The upper and lower skins of a flooding drone wing meet edge to edge along the leading edge, at z = 0. This piece closes that seam from behind on the right side of the nose and inner wing. Axes: x outboard, y aft.

- The skins are 0.95 mm polycarbonate. At the seam they stand almost upright (3° of draft), then curve inward.
- The seam's outline (x, y) runs through (74, -608), (83, -548), (108, -483), (159, -441), (218, -413), then straight to (355, -366).
- Inboard, a sonar fills the nose to x = 59.
- Outboard, a round boom root 33 mm across has its axis at x = 374, z = -2.
- It must guide both skins into line as the wing is closed.
- A nose-first dive may put 540 N across this side's seam.
- Salt water, full sun; 40 a year.

The joint needs area for glue and a guide for two thin edges, so I make one continuous strip that follows the inside of both skins and laps each by 12 mm. The seam is about 420 mm long, which gives some 5,000 mm² of glue on each skin. The 540 N then makes about 0.1 MPa, which an elastic glue bears easily.

The strip curves in two directions and changes section all the way along the nose. At 40 a year that rules out a forming tool, and printed PA12 takes the shape directly. The wall is 0.8 mm: it works as a backing, not as a beam. I set its outer face 0.15 mm inside the skins for the glue.

It starts at x = 61, 2 mm clear of the sonar, and ends at x = 355, which leaves more than 2 mm to the boom's root.

The model, in CadQuery:

```python
"""Right inner joiner."""

import math
import cadquery as cq

SIDES = (1, -1)
HALF_SPAN = 750
ROOT_LE, TIP_LE, ROOT_TE, TIP_TE = -486, -233, 4, 14
THICKNESS, CAMBER = 0.172, 0.027  # shares of the chord
REFLEX = {1: (0.007, 0.3), -1: (0.029, 0.2)}  # how far each surface sinks aft, and from where; the section's own moment is +0.01, nose up
TE_HALF, DRAFT = 1.2, 3
SKIN = 0.95
BOND = 0.15
NOSE_END, CROWN_START, CROWN_END = 0.22, 0.26, 0.3  # shares of the chord at which the section's curves meet
BLEND_END = 250
DECK_Y, DECK_Z, DECK_R, DECK_FADE, VALLEY = -500, 66, 850, (100, 150), 12
KEEL = [(-630, -24), (-590, -38), (-540, -49), (-480, -55), (-200, -55), (20, -55)]  # y, z
KEEL_FADE_X, KEEL_FADE_Y = (50, 170), (-210, -100)
NOSE_ROWS = [
    (0, -622, 0, -585, 17, 64, 42, 0),
    (30, -622, 22, -585, 17, 64, 42, 0),
    (58, -620, 42, -585, 18, 66, 44, 0),
    (74, -608, 53, -580, 19, 74, 56, 0),
    (79, -583, 56, -562, 20, 82, 76, 3),
    (83, -548, 57, -530, 18, 80, 83, 7),
    (92, -513, 59, -488, 14, 69, 76, 13),
    (108, -483, 64, -442, 10, 54, 56, 19),
    (132, -459, 79, -396, 6, 38, 28, 18),
    (159, -441, 103, -358, 5, 23, 9, 6),
    (188, -425, 138, -326, 6, 12, 3, 0),
    (218, -413, 196, -309, 8, 8, 1, 0),
]
JOINER_LAP, JOINER_WALL, JOINER_GAP = 12, 0.8, 19  # a strip behind the seam: its lap on each skin, its wall, how far it keeps from the boom's axis
SPAR_SHARE = 0.2
BOOM_X = 374
SONAR = (118, 80, 29)


def leading(x):
    return ROOT_LE + (TIP_LE - ROOT_LE) * abs(x) / HALF_SPAN


def trailing(x):
    return ROOT_TE + (TIP_TE - ROOT_TE) * abs(x) / HALF_SPAN


def along(x, share):
    """The y that lies at that share of the chord."""
    return leading(x) + share * (trailing(x) - leading(x))


def wing(x, y, side):
    """Height of the plain wing's upper (1) or lower (-1) surface: a NACA four-digit thickness on a mean line that is arched in front and reflexed behind."""
    chord = trailing(x) - leading(x)
    f = max((y - leading(x)) / chord, 0)
    half = 5 * THICKNESS * (0.2969 * math.sqrt(f) - 0.126 * f - 0.3516 * f**2 + 0.2843 * f**3 - 0.1036 * f**4)
    sink, start = REFLEX[side]
    t = max(f - start, 0) / (1 - start)
    return chord * (4 * CAMBER * f * (1 - f) + side * half - sink * 27 / 4 * t * t * (1 - t)) + side * TE_HALF * f


def fair(rows, t):
    """The row at t (the first column), on smooth curves that pass through the rows and never overshoot them."""
    rates = [[(v - u) / (b[0] - a[0]) for u, v in zip(a, b)] for a, b in zip(rows, rows[1:])]
    slopes = [rates[0], *([2 * p * q / (p + q) if p * q > 0 else 0 for p, q in zip(a, b)] for a, b in zip(rates, rates[1:])), rates[-1]]
    k = max(i for i in range(len(rows) - 1) if i == 0 or rows[i][0] <= t)
    h = rows[k + 1][0] - rows[k][0]
    t = (t - rows[k][0]) / h
    return [(1 + 2 * t) * (1 - t) ** 2 * a + t * (1 - t) ** 2 * h * p + t * t * (3 - 2 * t) * b + t * t * (t - 1) * h * q for a, b, p, q in zip(rows[k], rows[k + 1], slopes[k], slopes[k + 1])][1:]


def ease(v, start, end):
    t = min(max((v - start) / (end - start), 0), 1)
    return t * t * (3 - 2 * t)


def surface(x, y, side):
    """Height of the skin behind its nose curve: deck and wing above, belly and wing below."""
    x = abs(x)
    if side < 0:
        share = (1 - ease(x, *KEEL_FADE_X)) * (1 - ease(y, *KEEL_FADE_Y))
        return share * fair(KEEL, y)[0] + (1 - share) * wing(x, max(y, along(x, SPAR_SHARE)), -1)
    valley = along(x, CROWN_END) - VALLEY
    arc = lambda v: DECK_Z - (v - DECK_Y) ** 2 / (2 * DECK_R)
    deck = arc(y) + (wing(x, valley, 1) - arc(valley)) * ease(y, DECK_Y, valley)
    share = (1 - ease(x, *DECK_FADE)) * (1 - ease(y, valley - VALLEY, valley + VALLEY))
    return share * deck + (1 - share) * wing(x, y, 1)


def wing_row(x):
    y = along(x, NOSE_END)
    slopes = [math.degrees(math.atan(side * (wing(x, y + 0.5, side) - wing(x, y - 0.5, side)))) for side in SIDES]
    return (x, leading(x), x, along(x, CROWN_START), (along(x, CROWN_START) - y) / 2, *slopes, 0)


def flank(row, side, inset, skew=math.cos(math.atan2(TIP_LE - ROOT_LE, HALF_SPAN))):
    """The section's first curve, from the outline to the shoulder. skew: cosine of its angle to the outline's normal."""
    x, y, deck_x, deck_y, leg = row[:5]
    slope = math.radians(row[5 if side > 0 else 6])
    rim, edge, up = cq.Vector(x, y, 0), cq.Vector(deck_x, deck_y, 0), cq.Vector(0, 0, side)
    inward = (edge - rim).normalized()
    if side < 0:
        edge = edge - inward * row[7]
    shift = lambda a, b: (inward * (math.sin((a + b) / 2) / skew) - up * math.cos((a + b) / 2)) * (inset / math.cos((a - b) / 2))
    corner = edge - inward * leg
    corner = cq.Vector(corner.x, corner.y, surface(corner.x, corner.y, side))
    down = (inward * math.cos(slope) + up * math.sin(slope)) * -1
    shoulder = corner + down * leg
    rise, run = abs(shoulder.z), (shoulder - rim).dot(inward)
    reach = min(0.62 * run / math.cos(slope), 0.36 * rise / max(math.sin(slope), 0.01))
    lift = (up + inward * math.tan(math.radians(DRAFT))) * (0.42 * rise)
    steep = math.atan2(abs((shoulder + down * reach - lift).z), run - reach * math.cos(slope))
    return cq.Edge.makeBezier(
        [
            rim + inward * (inset / skew),
            rim + lift + shift(math.pi / 2, steep),
            shoulder + down * reach + shift(steep, slope),
            shoulder + shift(slope, slope),
        ]
    )


def root_stations():
    """Rows at half steps through the nose and at quarter steps through the wing root, each with its skew."""
    x, y, deck_x, *rest = NOSE_ROWS[1]
    rows = [(k, *r) for k, r in enumerate([(-x, y, -deck_x, *rest), *NOSE_ROWS, wing_row(BLEND_END), wing_row(BLEND_END + 40)], -1)]
    stations = []
    for k in [*spaced(0, 9, 19), *spaced(9, len(NOSE_ROWS), 13)[1:-1]]:
        row, before, after = (fair(rows, k + step) for step in (0, -0.05, 0.05))
        tangent = cq.Vector(after[0] - before[0], after[1] - before[1], 0).normalized()
        stations.append((row, {"skew": tangent.cross(cq.Vector(row[2] - row[0], row[3] - row[1], 0).normalized()).z}))
    return [*stations, (wing_row(BLEND_END), {})]


def joiner_section(row, outer=SKIN + BOND, inner=SKIN + BOND + JOINER_WALL, lap=JOINER_LAP, **how):
    """Across the seam of the skins, between two depths."""
    flanks = [flank(row, side, inset, **how) for inset in (outer, inner) for side in SIDES]
    upper_out, lower_out, upper_in, lower_in = [edge.trim(0, edge.paramAt(lap / edge.Length())) for edge in flanks]
    return cq.Wire.assembleEdges(
        [
            upper_out,
            cq.Edge.makeLine(upper_out.endPoint(), upper_in.endPoint()),
            upper_in,
            lower_in,
            cq.Edge.makeLine(lower_in.endPoint(), lower_out.endPoint()),
            lower_out,
        ]
    )


def joiner_run(x0, x1):
    return cq.Solid.makeLoft([joiner_section(wing_row(x)) for x in (x0, x1)], True)


def make_right_inner_joiner():  # from the sonar to the boom, behind the seam: it guides both skins and laps them
    root = cq.Solid.makeLoft([joiner_section(row, **how) for row, how in root_stations()])
    beside_sonar = cq.Workplane("YZ", origin=(SONAR[0] / 2 + 2, 0, 0)).rect(2000, 2000).extrude(HALF_SPAN)
    return (
        cq.Workplane(obj=root)
        .intersect(beside_sonar)
        .union(cq.Workplane(obj=joiner_run(BLEND_END, BOOM_X - JOINER_GAP)))
    )


def spaced(a, b, count):
    return [a + (b - a) * k / (count - 1) for k in range(count)]


result = make_right_inner_joiner()
```
